- The outer ring of a drone motor's rotor. It holds 42 magnets and closes their magnetic circuit, at up to 3,700 rpm and 17 N m.
- Datum: the motor's mounting face, z up along the axis.
- Magnets: z 15.5 to 33.5, 117.54 mm across outside, each 7 mm wide and 2.2 g. They are N42UH, 2.27 mm thick, glued in, and give about 1 T across the 0.5 mm gap to the stator.
- Rotor cap: a spigot 118.54 mm across starts at z = 33.5. The ring must sit true on it and stop at a set height.
- A fan band, 121.6 mm across, starts at z = 37.4; don't stand out past it.
- The fixed motor base's rim, under the ring, ends at z = 11.7.
- Balancing putty needs a place inside, below the magnets.
- 3,000 a year, outdoors.

Flux sets the wall, not strength. Half of each magnet's flux turns sideways through the ring: 1 T × 3.5 mm / 1.7 mm = 2.06 T, which saturates mild steel between the magnets. That costs little: the steel there takes some 40 A/mm over about 2.5 mm, or 100 A, against the 4,400 A of the two magnets in each loop, so about 2% of the flux is lost. The magnets' own pull stresses it by only about 4 MPa. So the ring is mild steel, 121 mm outside with a 117.6 mm bore. Against rust it is painted outside and on its ends. The bore and the spigot's seat are masked for the glue, which is then brushed over the steel left bare between and below the magnets.

At the top the bore steps out to 118.6 mm for the cap's spigot, with 0.06 mm for glue. The step lands on the spigot's lower edge and sets the height. The 3.7 mm long joint sees 0.2 MPa of shear at full torque.

The ring runs from z = 13 to 37.2. That clears the base by 1.3 mm and leaves 2.5 mm below the magnets for putty. A wall this thin would spring in a chuck, so it is turned inside and out on thick tube, then parted off.

The part in CadQuery (millimetres):

```python
"""Rotor can. Its lower edge lies on z = 0 here, which is z = 13 from the motor's mounting face."""

import cadquery as cq

CAN_D, CAN_BORE, CAN_SEAT, CAN_BOTTOM, CAN_TOP = 121, 117.6, 118.6, 13, 37.2
STACK_Z = 15.5
LAMINATION_T = 0.25
LAMINATIONS = 72
STACK_H = LAMINATIONS * LAMINATION_T
STACK_TOP = STACK_Z + STACK_H

out, bore, seat, top, step = CAN_D / 2, CAN_BORE / 2, CAN_SEAT / 2, CAN_TOP - CAN_BOTTOM, STACK_TOP - CAN_BOTTOM

result = (
    cq.Workplane("XZ")
    .polyline([(bore, 0), (out - 0.3, 0), (out, 0.3), (out, top), (seat + 0.3, top), (seat, top - 0.3), (seat, step), (bore, step)])
    .close()
    .revolve(360, (0, 0, 0), (0, 1, 0))
)
```
